Twelve small servos drive each robot, so 120,000 of this part are needed a year. It closes the gearbox and holds the output bearing.

Datum: output axis x=y=0, back of the servo z=0; mm.

- Middle case: meets it at z 13; outline of radius 11 round the axis, straight to x 30, corners 3.
- Two 1.6 screws from the back, at (8.6,−8.7) and (17.3,8.7), end at z 21.5.
- Output bearing: 8 × 12 × 3.5, from z 19.5. The shaft's splines begin at z 24.2 and must stay clear.
- Gear pins end at z 23.1: Ø1.2 at (10.79,2.99) and (15.27,−3.40), Ø0.8 at (22.31,−2.47).
- Tallest gear: Ø12.3 on the thin pin, up to z 21.9.
- Motor pinion: at (23.54,4.52), up to z 21.9, with a gate scar of up to 0.8 on its end.
- Torque: up to 1 N m at the output. Greased for life.

The case must hold a bearing and three pins in line under load, and grease must not attack it. Glass-filled nylon does this, and moulding suits the number.

The top lies at z 24, just under the splines. The roof is 1.9 mm thick, deep enough to guide the pins, and the side walls are 1.2 mm.

The bearing is pressed into a bore of 11.97 mm. A lip, 1 mm thick, keeps it from leaving with the shaft.

The pins are held in the middle case. Their holes here are 0.07 mm larger, which takes up the scatter between two mouldings. A shallow cone in the roof gives the pinion's gate scar its 0.8 mm.

The tall gear passes the end wall by about 0.25 mm. So the inner corner under the roof is rounded by only 0.4 mm. The two screw posts have a wider mouth, 3 mm deep, so that the threads start beyond the joint.

The model, in OpenSCAD:

```openscad
// Servo upper case.

$fn = 96;
eps = 0.01;

DRAFT = 0.6;  // ribs, pockets and bosses
GATE_ROOM = 0.8;  // left free for the scar of a neighbour's gate
CASE_SCREW_D = 1.6;
SERVO_R = 11;
SERVO_TAIL = 30;
SERVO_H = 24;
SERVO_CORNER = 3;
CASE_WALL = 1.2;
CASE_MID = 13;
CASE_ROOF = 22.1;
CASE_SCREWS = [[8.6, -8.7], [17.3, 8.7]];
SEAT = 19.5;  // of the bearing
STAGES = [[0.4, 46, 10, 15.5], [0.3, 42, 10, -55], [0.2, 60, 11, 7.5], [0.2, 60, 11, 80]];  // from the output back: module, wheel, pinion, way to the pinion; 575 to 1
PINION_TOP = 21.9;
GEAR_PIN_TOP = 23.1;
GEAR_PIN_PLAY = 0.07;
GEAR_PINS = [1.2, 1.2, 0.8];  // diameters: third, second, first
SERVO_BEARING = [8, 12, 3.5];  // MR128

function polar(radius, angle, centre = [0, 0]) =
    centre + radius * [cos(angle), sin(angle)];

function next_gear(stage, centre) =
    polar(stage[0] * (stage[1] + stage[2]) / 2, stage[3], centre);

THIRD_AT = next_gear(STAGES[0], [0, 0]);
SECOND_AT = next_gear(STAGES[1], THIRD_AT);
FIRST_AT = next_gear(STAGES[2], SECOND_AT);
MOTOR_AT = next_gear(STAGES[3], FIRST_AT);

// A round post that narrows upward by the draft, with its upper edge rounded.
module drafted_post(r, start, end, radius = 0, below = 0) {
    inset = (end - radius - start) * tan(DRAFT) + radius / cos(DRAFT);
    steps = 8;
    top = radius > 0
        ? [for (i = [0:steps])
            let (t = DRAFT + (90 - DRAFT) * i / steps)
            [r - inset + radius * cos(t), end - radius + radius * sin(t)]]
        : [[r - inset, end]];
    rotate_extrude()
        polygon(concat(
            [[0, start - below], [r + below * tan(DRAFT), start - below]],
            top,
            [[0, end]]));
}

// The servo's outline, raised from one level to another.
module servo_block(grow, start, end, radius = 0, below = 0) {
    hull() {
        drafted_post(SERVO_R + grow, start, end, radius, below);
        for (side = [-1, 1])
            translate([SERVO_TAIL - SERVO_CORNER, side * (SERVO_R - SERVO_CORNER), 0])
                drafted_post(SERVO_CORNER + grow, start, end, radius, below);
    }
}

// A round post of diameter d at its tip, which thickens toward its root.
module boss(at, d, tip, root) {
    r = d / 2 + (root - tip) * tan(DRAFT);
    translate(at)
        rotate_extrude()
            polygon([[0, tip], [d / 2, tip], [r, root], [r, root + eps], [0, root + eps]]);
}

// A round hole, with a lead-in chamfer at its mouth.
module bore(at, d, mouth, floor, lead = 0, draft = 0) {
    rim = lead > 0
        ? [[d / 2 + lead, mouth], [d / 2, mouth + lead]]
        : [[d / 2, mouth]];
    translate(at)
        rotate_extrude()
            polygon(concat(
                [[0, mouth - eps], [d / 2 + lead, mouth - eps]],
                rim,
                [[d / 2 - (floor - mouth) * tan(draft), floor], [0, floor]]));
}

module pilot(at, screw_d, mouth, floor) {
    bore(at, 0.8 * screw_d + 0.06, mouth, floor, lead = 0.2, draft = DRAFT);
}

difference() {
    union() {
        difference() {
            servo_block(0, CASE_MID, SERVO_H);
            // the first gear runs close to this corner
            servo_block(-CASE_WALL, CASE_MID, CASE_ROOF, radius = CASE_WALL / 3, below = eps);
        }
        boss([0, 0], SERVO_BEARING[1] + 2.4, SEAT, CASE_ROOF);
        for (at = CASE_SCREWS)
            boss(at, 3.5, CASE_MID, CASE_ROOF);
    }

    bore(MOTOR_AT, 3.5, CASE_ROOF, PINION_TOP + GATE_ROOM, draft = 10);

    bore([0, 0], SERVO_BEARING[1] - 0.03, SEAT, SEAT + SERVO_BEARING[2], lead = 0.3);
    bore([0, 0], SERVO_BEARING[1] - 1.4, SEAT, SERVO_H + eps);

    pins_at = [THIRD_AT, SECOND_AT, FIRST_AT];
    for (i = [0:2])
        bore(pins_at[i], GEAR_PINS[i] + GEAR_PIN_PLAY, CASE_ROOF, GEAR_PIN_TOP + 0.05, lead = 0.2);

    for (at = CASE_SCREWS) {
        pilot(at, CASE_SCREW_D, CASE_MID, CASE_ROOF + 0.3);
        bore(at, CASE_SCREW_D + 0.2, CASE_MID, CASE_MID + 3);
    }
}
```
